Under our robotic mower hangs a cutting deck with two motors. This part covers the motors against hose water and joins the deck to its lifting arms. Datum (mm): the arms' pin line, x rearward; the centreline; and the guard's flat top as z 0.

The motors stand on the guard at (-48, -85) and (29, 85), 57 across and 42 high. A 4 mm lead leaves each at the top, and its plug needs an 18 mm hole. A split rubber grommet, made for a 3.2 mm panel, then closes the hole round the lead. The guard has pilots for 2.9 screws, three round each motor at radius 41.5: at 90, 210 and 330 degrees for the first, 30, 150 and 270 for the second. Two arms, 39.4 wide with 13 mm eyes, end on 6 mm pins across the mower at z 43.5 and 61.5. At full lift the tub's roof is at z 71.5, and its floor, which begins 126 from the centreline, at z 4.5. A root can push up 50 N at the guard's edge, 183 from the centreline. Yearly need: 30,000.

I combine the two motor covers and the arm bracket in one moulding, so the only joints in the load path are the screws into the guard and the arms' pins. It is glass-filled nylon, stiff and safe from rust in wet clippings.

Each pod is 68 mm across with a 2.6 mm wall and keeps 2 to 3 mm from the motor. Its top is 3.2 mm thick, to suit the grommet. A groove 1.5 mm deep in its foot takes a 2 mm O-ring, squeezed by a quarter against the guard. A 3 mm plate joins the pods. Its outer edges, 132 from the centreline, stay 1.5 mm under the tub's floor at full lift.

Between them stand two cheeks, about 4 mm thick at the pins and just clear of the arms. The root's push makes 50 × 0.183 = 9.2 N m, which the cheeks, 44 mm apart, take as about 210 N each: 2 MPa at their feet. A cross web behind and a gusset ahead of each cheek brace them. The bracket ends at z 68, 3.5 mm under the roof.

Both pin holes are drilled and reamed in line after moulding, because their spacing keeps the deck level.

The model, in build123d:

```python
"""Deck carrier. Two pods over the cutter motors, and the upright bracket between them.

Here the arms' pin line is at x 216 and the guard's flat top at z 68.5.
"""

import math
from build123d import *

CUT = Mode.SUBTRACT
SIDES = (-1, 1)
DRAFT = 1
CLEAR_3 = 3.3
INNER_R, OUTER_R = 0.5, 1.5  # radii where moulded walls meet, in walls


def tan(degrees):
    return math.tan(math.radians(degrees))


def polar(r, degrees):
    return r * math.cos(math.radians(degrees)), r * math.sin(math.radians(degrees))


def rect(x0, x1, y0, y1):
    return [(x0, y0), (x1, y0), (x1, y1), (x0, y1)]


WALL = 3.2
POWER_HOLE = 18
ARM_L = 162
ARM_EYE = 6.5
PIVOT_X = 54
PIVOT_LOW = 112
PIVOT_HIGH = 130
PIN_HOLE = 6
DISCS = [(168, -85), (245, 85)]
SEAT_Z = 68.5
POD_Z = 118
POD_SCREW_R = 41.5
POD_SCREWS = [(x + dx, y + dy) for (x, y), a in zip(DISCS, (90, 270)) for dx, dy in (polar(POD_SCREW_R, a + 120 * k) for k in range(3))]
FRAME_HALF = 20
CHEEK_OUT = 24


def outline(corners, radius=0, z=0, inset=0):
    """A flat face at height z: the polygon with rounded corners, drawn in by inset."""
    p = [Vector(x, y, z) for x, y in corners]
    if sum(a.cross(b).Z for a, b in zip(p, p[1:] + p[:1])) < 0:
        p.reverse()
    arcs = []
    for a, b, c in zip(p[-1:] + p[:-1], p, p[1:] + p[:1]):
        u, v = (b - a).normalized(), (c - b).normalized()
        m, n = Vector(-u.Y, u.X), Vector(-v.Y, v.X)
        mitre, turn = (m + n) / (1 + m.dot(n)), math.copysign(1, u.cross(v).Z)
        if radius:
            r = max(radius - turn * inset, 0.4)
            centre = b + mitre * (inset + turn * r)
            arcs.append([centre - w.normalized() * turn * r for w in (m, mitre, n)])
        else:
            arcs.append([b + mitre * inset])
    edges = []
    for arc, following in zip(arcs, arcs[1:] + arcs[:1]):
        if radius:
            edges.append(Edge.make_three_point_arc(*arc))
        edges.append(Edge.make_line(arc[-1], following[0]))
    return Face(Wire(edges))


def ruled(*faces):
    return Solid.make_loft([f.outer_wire() for f in faces], ruled=True)


def block(corners, radius, z0, z1, inset=0, draft=DRAFT):
    """A drafted prism that narrows from z0 to z1."""
    return ruled(outline(corners, radius, z0, inset), outline(corners, radius, z1, inset + abs(z1 - z0) * tan(draft)))


def post(x, y, d, z0, z1, draft=0.7):
    """A drafted round boss or core pin, d across at z0."""
    plane, h = Plane((x, y, z0), x_dir=(1, 0, 0), z_dir=(0, 0, z1 - z0)), abs(z1 - z0)
    return Solid.make_cone(d / 2, d / 2 - h * tan(draft), h, plane) if draft else Solid.make_cylinder(d / 2, h, plane)


def rod(start, way, d, length, draft=0):
    return post(0, 0, d, 0, length, draft).moved(Location(Plane(start, z_dir=way)))


def rib(a, b, thick, z0, z1, draft=0.6):
    side = Vector(a[1] - b[1], b[0] - a[0]).normalized() * thick / 2
    return block([(p[0] + s * side.X, p[1] + s * side.Y) for p, s in ((a, 1), (b, 1), (b, -1), (a, -1))], 0, z0, z1, draft=draft)


def level_edges(part, *heights):
    return ShapeList(e for e in part.edges() if any(all(abs((e @ at).Z - z) < 0.01 for at in (0, 0.5)) for z in heights))


def inside_corners(part, *heights):
    """The edges at which two faces meet in a sharp hollow; with heights, only the level ones there."""
    sides = {}
    for face in part.faces():
        for edge in level_edges(face, *heights) if heights else face.edges():
            sides.setdefault(edge, []).append(face.normal_at(edge @ 0.5))
    return ShapeList(edge for edge, normals in sides.items() if normals[0].cross(normals[-1]).dot(edge % 0.5) < -0.5)


def longer(edges, length):
    return edges.filter_by(lambda edge: edge.length > length)


def dished(solid, z, radius):
    """The solid with its level edges at that height rounded."""
    return solid.fillet(radius, level_edges(solid, z))


def turned(profile):
    """A profile (r, z) revolved about z."""
    return Solid.revolve(Plane.XZ * outline(profile), 360, Axis.Z)


def hull(a, ra, b, rb, z=0):
    """The flat outline round two circles."""
    a, b = Vector(*a, z), Vector(*b, z)
    way = (b - a).normalized()
    lean = (ra - rb) / (b - a).length
    m, n = (way * lean + Vector(-way.Y, way.X) * s * math.sqrt(1 - lean**2) for s in SIDES)
    return Face(Wire([Edge.make_line(a + m * ra, b + m * rb), Edge.make_three_point_arc(b + m * rb, b + way * rb, b + n * rb),
                      Edge.make_line(b + n * rb, a + n * ra), Edge.make_three_point_arc(a + n * ra, a - way * ra, a + m * ra)]))


drilled = True

wall, plate, x = 2.6, SEAT_Z + 3, PIVOT_X + ARM_L
with BuildPart() as carrier:
    add([block(rect(x - 10, x + 13, s * (FRAME_HALF - 0.4), s * (CHEEK_OUT + 0.4)), 0, plate - 1, PIVOT_HIGH + ARM_EYE, draft=0.55) for s in SIDES])
    add([rib((x + 11, -CHEEK_OUT + 2), (x + 11, CHEEK_OUT - 2), 3.4, plate - 1, PIVOT_HIGH, 0.55)])
    fillet(longer(inside_corners(carrier.part), 40).sort_by(Axis.X)[:2], INNER_R * wall)
    add(ruled(*(hull(DISCS[0], r, DISCS[1], r, z) for r, z in ((47, SEAT_Z), (47 - 3 * tan(0.6), plate)))))
    add([dished(post(px, py, 68, SEAT_Z, POD_Z, 1), POD_Z, OUTER_R * wall) for px, py in DISCS])
    add([ruled(outline(rect(x - 34, x - 8, s * 22 - 1.4, s * 22 + 1.4), 0, plate - 0.5), outline(rect(x - 9.4, x - 8, s * 22 - 1, s * 22 + 1), 0, PIVOT_LOW - 12)) for s in SIDES])
    fillet(inside_corners(carrier.part, plate), INNER_R * wall)
    add([dished(post(px, py, 68 - 2 * wall, SEAT_Z, POD_Z - WALL, 1), POD_Z - WALL, INNER_R * wall) for px, py in DISCS], mode=CUT)
    add([turned(rect(33.6, 36.4, SEAT_Z, SEAT_Z + 1.5)).moved(Pos(px, py)) for px, py in DISCS], mode=CUT)  # for O-rings 68 x 2
    add([post(px, py, POWER_HOLE, POD_Z, POD_Z - WALL, 0) for px, py in DISCS] + [post(px, py, CLEAR_3, plate, SEAT_Z, 0) for px, py in POD_SCREWS], mode=CUT)
    if drilled:
        add([rod((x, -30, z), (0, 1, 0), PIN_HOLE, 56) for z in (PIVOT_LOW, PIVOT_HIGH)], mode=CUT)

result = carrier.part
```
